Two uprights hold the front corners of a drone's battery bay, left and right; 300 a year. Put the datum on the upright's axis at mid-height, with X toward the side wall and Y toward the rear.

The hub plate above and the bay floor below are 97 apart, each fixed by an M3 screw on the axis. The front wall lies at y = -4, with M3 screws on the axis at 36.5 above and below. The side wall lies at x = 3, with M3 screws at 30.5 above and below. The batteries' flanks pass at x = -5.5.

A strap 25 wide and 1 thick runs at mid-height between the upright and both walls, turning the corner. In a 3 g jolt it pulls with 69 N both rearward and inward. I'd like a single part number for both sides.

The walls and ends fix a plain bar, so I saw it from 6 x 8 flat bar in 6061-T6, 97 long, and drill and tap it in a jig. The wall threads go right through. Their different heights keep them 3 mm apart where they would otherwise cross, and the end threads' core holes stop 2 mm short of them.

The strap needs a way past. Both wall-side faces are relieved by 1.5 over a length of 27, which gives it 0.5 of play in thickness and 2 in width. That leaves a section of 4.5 x 6.5. The strap turns on the corner between the two reliefs, where a sharp edge would chafe it under load, so that edge is rounded to a radius of 1 along the 27.

With 69 N at mid-span between the wall screws, bending gives about 41 MPa one way and 49 the other, 90 at the worst corner. That is well inside 6061-T6.

Everything is symmetrical about mid-height, so the same piece turned upside down serves the other side.

CAD program (FreeCAD, mm):

```python
"""Front post. Relieved toward both walls, so that the cinch strap passes round it; drawn as the drone's left one, and the right one stands upside down."""

import FreeCAD as App
import Part
from FreeCAD import Vector

M3 = 3
PITCH = {M3: 0.5}
TAP_DEPTH = 7
LOWER_Z = 506
BAY_Z = 409
BAY_HEIGHT = LOWER_Z - BAY_Z
POST = 8
POST_THICK = 6
POST_FACE_HOLE = 36.5
POST_SIDE_HOLE = 30.5
POST_WAIST = (27, 1.5)
WAIST_ROUND = 1  # on the edge where the strap turns
EAST = Vector(1, 0, 0)
NORTH = Vector(0, 1, 0)
SIDES = (1, -1)


def drilled(shape, at, way, d, depth):
    return shape.cut(Part.makeCylinder(d / 2, depth, at, way))


def tapped(shape, at, way, depth=TAP_DEPTH, d=M3, spare=3):
    """A blind thread, with its core hole some pitches deeper."""
    shape = drilled(shape, at, way, d, depth)
    return drilled(shape, at, way, d - PITCH[d], depth + spare * PITCH[d])


def block(xs, ys, zs):
    return Part.makeBox(xs[1] - xs[0], ys[1] - ys[0], zs[1] - zs[0], Vector(xs[0], ys[0], zs[0]))


def make_bay_post(face_thread):
    post = block((-POST_THICK / 2, POST_THICK / 2), (-POST / 2, POST / 2), (-BAY_HEIGHT / 2, BAY_HEIGHT / 2))
    for s in SIDES:
        post = tapped(post, Vector(0, 0, s * BAY_HEIGHT / 2), Vector(0, 0, -s))
        post = drilled(post, Vector(0, -POST / 2, s * POST_FACE_HOLE), NORTH, face_thread, POST)
        post = drilled(post, Vector(-POST_THICK / 2, 0, s * POST_SIDE_HOLE), EAST, M3, POST_THICK)
    return post


length, depth = POST_WAIST
post = make_bay_post(M3)
post = post.cut(block((POST_THICK / 2 - depth, POST_THICK), (-POST, POST), (-length / 2, length / 2)))
post = post.cut(block((-POST_THICK, POST_THICK), (-POST, depth - POST / 2), (-length / 2, length / 2)))
corner = Vector(POST_THICK / 2 - depth, depth - POST / 2, 0)
post = post.makeFillet(WAIST_ROUND, [e for e in post.Edges if e.CenterOfMass.distanceToPoint(corner) < 0.01])

result = post
Part.show(result)
```
